This drawer carries everything in a sliding 1U fibre enclosure. Shut, from the rack ears' front (y = 0), mid-width and housing underside:

- Slides: faces 401.4 apart, M4 holes at y = 42, 130, 284, z = 21.8.
- Free height: z = 1 to 41.2. Door: y = -77.5.
- Rack ears: M4 lock threads at x = ±221, z = 21.8.
- Bay frame: y = 20 to 33, 398.4 x 35.6, M3 threads at y = 28; sides z = 11.3, 31.3; below x = 0, ±99.
- Cord edgings: four ovals 76 x 26, pitch 89, y = -34.
- Splice tray: M3 screws at x = ±76, y = 195; spare tube is tied behind it.
- Rear: M16 glands at x = ±168, z = 20; M4 earth stud; two future M20 entries.
- Cable posts: x = ±168, y = 252, M4 from below, 100 N pull.

Travel 260. Contents 5 kg, 50 N on the front edge, 250 N sideways at y = 28. 4,000 yearly.

Floor, walls, rear wall, pull ears and cord shelf are one blank of 1.2 mm DC01, turret-punched, bent and powder coated, so no joint sits where a hand leans. The shelf ends at y = -66 with a 15 mm lip.

Across the ovals only 66 mm of sheet remains. With 50 N on the lip that is about 105 MPa if the lip spreads it evenly; a hand at one end needs testing. The 250 N bump, fully out, probably brings the walls to yield, and I report that as a shortfall.

The walls have 11 mm rims behind the bay frame, and the rear wall is hemmed and screwed to tabs on the walls. The ears stop 0.4 mm before the rack ears, with 8 x 6 slots over the lock threads.

Threads are in drawn collars. Under each cable post the floor is dimpled up 2.5 mm to hide a screw's head. Four lanced bridges take the cable ties, and the M20 knockouts hang on 1.2 mm tabs.

The part in FreeCAD (millimetres):

```python
"""Drawer. Floor, shelf, ears, and side and rear walls are one blank."""

import math

import FreeCAD as App
import Part
from FreeCAD import Vector

T = 1
COVER_T = 0.8
DRAWER_T = 1.2
BEND_R = 1
DRAWER_BEND = BEND_R + DRAWER_T                     # outside radius
RELIEF_W, RELIEF_L, CORNER_R = 2, 1.5, 4
NEST = 0.3                                          # a side, where one bent piece lies in another: two coats of powder, and the brake's scatter
CLEAR = {3: 3.4, 4: 4.5}                            # clearance holes
FLAT_HEAD = {3: (5.5, 0.9, 0), 4: (7.5, 1.75, 0.45)}    # across, cone and rim: the undercut M3 of drive trays, and DIN 965 M4
SINK_HOLE = {3: 4.1, 4: CLEAR[4]}                   # under their 90 degree seats
COLLAR_H = {T: 1.1, DRAWER_T: 1.2}                  # by the sheet's thickness
BRIDGE_L, BRIDGE_W, BRIDGE_H = 20, 4, 3             # cable tie bridges
HEIGHT = 43.6
MID = HEIGHT / 2
WIDTH = 432
COVER_X = WIDTH / 2
BASE_X = COVER_X - COVER_T - NEST
LOCK_X = 221
SLIDE_W = 12.7 + 0.5                                # they take a side space of 12.7 to 13.5; coated, this one is 13
INNER_SCREWS = (42, 130, 284)
SLIDE_X = BASE_X - T
DRAWER_X, DRAWER_Z = SLIDE_X - SLIDE_W, 2.3
DRAWER_TOP, FLOOR = HEIGHT - DRAWER_Z - DRAWER_BEND, DRAWER_Z + DRAWER_T
FLOOR_Y, RIM_Y, RIM_W = 18, 34, 11
DRAWER_REAR, REAR_Y, REAR_HEM_L = 317, 320, 5       # where the side walls end; the rear wall's outside
REAR_X = DRAWER_X - DRAWER_BEND
CORNER_Y, CORNER_Z, CORNER_TAB = REAR_Y + 0.1, 18, (13, 20)     # the side walls' tabs, screwed behind the rear wall
CORNER_SCREW_X = DRAWER_X - 8
DRAWER_TIES = [(x, 280) for x in (-75, -25, 25, 75)]        # for spare tube, which lies in laps round the tray
SPARE_HOLES, SPARE_D = [(140, 191), (106, 150)], 2.5        # for the buyer's fibre clips
PULL_X, PULL_H, LOBE_R = 222, DRAWER_TOP - DRAWER_Z - DRAWER_BEND, 5.5
PULL_Y, PULL_SLOT = -0.4, (8, 6)                    # the slides stop the drawer before its ears strike
SHELF_X, SHELF_Y, LIP_H, ROOT_R = 185, -66, 15, 5
OVALS, OVAL_PITCH, OVAL_Y, OVAL = 4, 89, -34, (76, 26)
STRAP_PITCH, STRAP_Y, STRAP_SLOT = 44, -54, (12, 2)         # two for cord straps before each oval
ENTRY_X, ENTRY_Z, GLAND_HOLE = 168, 20, 16.2
KNOCKOUT_X, KNOCKOUT_D = 130, 20.5                  # spare M20 entries for trunks, slit round but for two tabs
ANCHOR_Y = 252
DIMPLE_D, DIMPLE_H = 14, 2.5                        # under a post, room for its screw's head
ANCHOR_Z = FLOOR + DIMPLE_H
STUD_D = 4
EARTH_X = -95
FRAME_Y = 20
FRAME_H = DRAWER_TOP - FLOOR
BAY_PITCH = 99
TAB_SCREWS = (-10, 10)
FRAME_SCREW_Y = 8
SILL_SCREWS = (-BAY_PITCH, 0, BAY_PITCH)            # from below, behind the bay frame's uprights and clear of the modules in its bays
FRAME_Z = FLOOR + FRAME_H / 2
TRAY_Y = 195
MOUNT_X = 76
SIDES = (-1, 1)


def line(a, b):
    return Part.LineSegment(a, b).toShape()


def arc(a, b, c):
    return Part.Arc(a, b, c).toShape()


def section(path, depth, t=DRAWER_T, r=BEND_R):
    """A bent sheet, extruded from its section along the middle of its thickness."""
    points = [Vector(*p) for p in path]
    normal = Vector(depth).normalize()
    edges = []
    for way in (points, points[::-1]):              # up the left face, and back down the other
        legs = [(b - a).normalize() for a, b in zip(way, way[1:])]
        here = way[0] + normal.cross(legs[0]) * (t / 2)
        for corner, u, v in zip(way[1:-1], legs, legs[1:]):
            centre = corner + (v - u) * (r + t / 2)
            bend = r if normal.dot(u.cross(v)) > 0 else r + t
            start, end = centre - v * bend, centre + u * bend
            edges.append(line(here, start))
            edges.append(arc(start, centre + (u - v) * (bend / math.sqrt(2)), end))
            here = end
        end, left = way[-1], normal.cross(legs[-1]) * (t / 2)
        edges.append(line(here, end + left))
        edges.append(line(end + left, end - left))
    return Part.Face(Part.Wire(edges)).extrude(depth)


def slot(centre, along, length, width, depth):
    """A slot with round ends, length over all, extruded by the vector depth."""
    u = along * ((length - width) / 2)
    v = depth.cross(along).normalize() * (width / 2)
    tip = along * (length / 2)
    outline = Part.Wire([
        line(centre - u - v, centre + u - v),
        arc(centre + u - v, centre + tip, centre + u + v),
        line(centre + u + v, centre - u + v),
        arc(centre - u + v, centre - tip, centre - u - v),
    ])
    return Part.Face(outline).extrude(depth)


def at_side(side, x, y, z=MID):
    """A place on a side wall, and the direction inward."""
    return Vector(side * x, y, z), Vector(-side, 0, 0)


def at_rear(x, y, z):
    """A place on the drawer's rear wall, and the direction forward."""
    return Vector(x, y, z), Vector(0, -1, 0)


def at_floor(x, y):
    """A place under the drawer's floor, and the direction up."""
    return Vector(x, y, DRAWER_Z), Vector(0, 0, 1)


def holes(body, places, d, depth):
    return body.cut([Part.makeCylinder(d / 2, depth, point, way) for point, way in places])


def countersinks(body, places, d, t):
    head = FLAT_HEAD[d][0] / 2
    seats = [Part.makeCone(head, 0, head, point, way) for point, way in places]
    return holes(body.cut(seats), places, SINK_HOLE[d], t)


def collars(body, places, d, t):
    """Tapped collars; each place is on the sheet's far face, and the collar stands behind it."""
    height = t + COLLAR_H[t]
    blanks = [Part.makeCylinder((d + t) / 2, height, point, way) for point, way in places]
    return holes(body.fuse(blanks), places, d, height)


def tie_bridges(body, places, z, t):
    """Bridges lanced up from a floor whose underside is at z."""
    foot, crown, lean = BRIDGE_L / 2, BRIDGE_L / 2 - BRIDGE_H, t * 0.41
    half = [(crown - lean, BRIDGE_H), (foot - lean, 0), (foot, 0), (foot, t), (crown, BRIDGE_H + t)]
    outline = half + [(-x, h) for x, h in reversed(half)]
    points = [Vector(x, -BRIDGE_W / 2, h) for x, h in outline + outline[:1]]
    bridge = Part.Face(Part.makePolygon(points)).extrude(Vector(0, BRIDGE_W, 0))
    openings = [
        Part.makeBox(BRIDGE_L, BRIDGE_W, t, Vector(x - BRIDGE_L / 2, y - BRIDGE_W / 2, z)) for x, y in places
    ]
    return body.cut(openings).fuse([bridge.translated(Vector(x, y, z)) for x, y in places])


OVAL_XS = [(k - (OVALS - 1) / 2) * OVAL_PITCH for k in range(OVALS)]
STRAP_XS = [x + s * STRAP_PITCH / 2 for x in OVAL_XS for s in SIDES]
WALL_SCREWS = [at_side(s, DRAWER_X, FRAME_Y + FRAME_SCREW_Y, FRAME_Z + z) for s in SIDES for z in TAB_SCREWS]
FLOOR_SCREWS = [at_floor(x, FRAME_Y + FRAME_SCREW_Y) for x in SILL_SCREWS]

t = DRAWER_T
x, z, top = DRAWER_X - t / 2, DRAWER_Z + t / 2, DRAWER_TOP - t / 2

# right half: floor, wall and rim
drawer = section(
    [(0, RIM_Y, z), (x, RIM_Y, z), (x, RIM_Y, top), (DRAWER_X - RIM_W, RIM_Y, top)],
    Vector(0, DRAWER_REAR - RIM_Y, 0),
)
drawer = drawer.fuse(
    section([(0, RIM_Y, z), (x, RIM_Y, z), (x, RIM_Y, DRAWER_TOP)], Vector(0, FLOOR_Y - RIM_Y, 0))
)

# relief where the rim begins
drawer = drawer.cut(
    slot(
        Vector(DRAWER_X, RIM_Y - RELIEF_W / 2, DRAWER_TOP), Vector(0, 0, 1),
        2 * (DRAWER_BEND + RELIEF_L), RELIEF_W, Vector(-t, 0, 0),
    )
)

# ear
pull_z = MID - PULL_H / 2
ear = section(
    [(x, FLOOR_Y, pull_z), (x, PULL_Y - t / 2, pull_z), (PULL_X, PULL_Y - t / 2, pull_z)],
    Vector(0, 0, PULL_H),
)
corners = [e for e in ear.Edges if e.Length < 2 * t and all(v.X > PULL_X - 0.01 for v in e.Vertexes)]
ear = ear.makeFillet(CORNER_R, corners)
lock = Vector(LOCK_X, PULL_Y, MID)
ear = ear.fuse(Part.makeCylinder(LOBE_R, t, lock, Vector(0, -1, 0)))
ear = ear.cut(slot(lock, Vector(1, 0, 0), *PULL_SLOT, Vector(0, -t, 0)))     # lies over the rack ear's lock hole
drawer = drawer.fuse(ear)

# corner tab
tab_z = CORNER_Z - CORNER_TAB[1] / 2
drawer = drawer.fuse(
    section(
        [
            (x, DRAWER_REAR, tab_z),
            (x, CORNER_Y + t / 2, tab_z),
            (DRAWER_X - CORNER_TAB[0], CORNER_Y + t / 2, tab_z),
        ],
        Vector(0, 0, CORNER_TAB[1]),
    )
)
drawer = holes(drawer, [at_rear(CORNER_SCREW_X, CORNER_Y + t, CORNER_Z)], CLEAR[3], t)

# dimple
dimple = Part.makeCone(DIMPLE_D / 2 + DIMPLE_H, DIMPLE_D / 2, DIMPLE_H)
drawer = drawer.fuse(dimple.translated(Vector(ENTRY_X, ANCHOR_Y, FLOOR)))
drawer = drawer.cut(dimple.translated(Vector(ENTRY_X, ANCHOR_Y, DRAWER_Z)))
drawer = drawer.cut(Part.makeCylinder(CLEAR[4] / 2, t, Vector(ENTRY_X, ANCHOR_Y, ANCHOR_Z - t)))
drawer = holes(drawer, [at_floor(*place) for place in SPARE_HOLES], SPARE_D, t)
drawer = drawer.fuse(drawer.mirror(Vector(0, 0, 0), Vector(1, 0, 0)))

# shelf and its lip
shelf = section(
    [
        (-SHELF_X, FLOOR_Y, z),
        (-SHELF_X, SHELF_Y + t / 2, z),
        (-SHELF_X, SHELF_Y + t / 2, DRAWER_Z + LIP_H),
    ],
    Vector(2 * SHELF_X, 0, 0),
)
corners = [
    e for e in shelf.Edges
    if e.Length < 2 * t and all(v.Z > DRAWER_Z + LIP_H - 0.01 for v in e.Vertexes)
]
shelf = shelf.makeFillet(CORNER_R, corners)
drawer = drawer.fuse(shelf).removeSplitter()
roots = [
    e for e in drawer.Edges
    if all(abs(abs(v.X) - SHELF_X) < 0.01 and abs(v.Y - FLOOR_Y) < 0.01 for v in e.Vertexes)
]
drawer = drawer.makeFillet(ROOT_R, roots)

# rear wall, hemmed
wall, fold = REAR_Y - t / 2, DRAWER_TOP - 1.5 * t
hem_y = wall + t
drawer = drawer.fuse(
    section(
        [(-REAR_X, DRAWER_REAR - t, z), (-REAR_X, wall, z), (-REAR_X, wall, fold)],
        Vector(2 * REAR_X, 0, 0),
    )
)
hem = [
    Vector(-REAR_X, hem_y + y, fold + h)
    for y, h in (
        (-1.5 * t, 0), (0, 1.5 * t), (1.5 * t, 0), (1.5 * t, -REAR_HEM_L),
        (0.5 * t, -REAR_HEM_L), (0.5 * t, 0), (0, 0.5 * t), (-0.5 * t, 0),
    )
]
hem = Part.Wire([
    arc(hem[0], hem[1], hem[2]),
    line(hem[2], hem[3]),
    line(hem[3], hem[4]),
    line(hem[4], hem[5]),
    arc(hem[5], hem[6], hem[7]),
    line(hem[7], hem[0]),
])
drawer = drawer.fuse(Part.Face(hem).extrude(Vector(2 * REAR_X, 0, 0)))

# cable entries and earth stud
for side in SIDES:
    knockout = at_rear(side * KNOCKOUT_X, REAR_Y, ENTRY_Z)
    slits = Part.makeCylinder(KNOCKOUT_D / 2, t, *knockout)
    slits = slits.cut(Part.makeCylinder(KNOCKOUT_D / 2 - t, t, *knockout))
    slits = slits.cut(
        Part.makeBox(KNOCKOUT_D, t, t, knockout[0] - Vector(KNOCKOUT_D / 2, t, t / 2))
    )
    drawer = drawer.cut(slits)
drawer = holes(drawer, [at_rear(s * ENTRY_X, REAR_Y, ENTRY_Z) for s in SIDES], GLAND_HOLE, t)
drawer = holes(drawer, [at_rear(EARTH_X, REAR_Y, ENTRY_Z)], STUD_D, t)

along, up = Vector(1, 0, 0), Vector(0, 0, t)
drawer = drawer.cut([slot(Vector(cx, OVAL_Y, DRAWER_Z), along, *OVAL, up) for cx in OVAL_XS])
drawer = drawer.cut([slot(Vector(cx, STRAP_Y, DRAWER_Z), along, *STRAP_SLOT, up) for cx in STRAP_XS])

drawer = countersinks(drawer, WALL_SCREWS + FLOOR_SCREWS, 3, t)
drawer = collars(drawer, [at_side(s, DRAWER_X, y) for s in SIDES for y in INNER_SCREWS], 4, t)
drawer = collars(drawer, [at_floor(s * MOUNT_X, TRAY_Y) for s in SIDES], 3, t)
drawer = collars(drawer, [at_rear(s * CORNER_SCREW_X, REAR_Y, CORNER_Z) for s in SIDES], 3, t)
drawer = tie_bridges(drawer, DRAWER_TIES, DRAWER_Z, t)

result = drawer.removeSplitter()
Part.show(result)
```
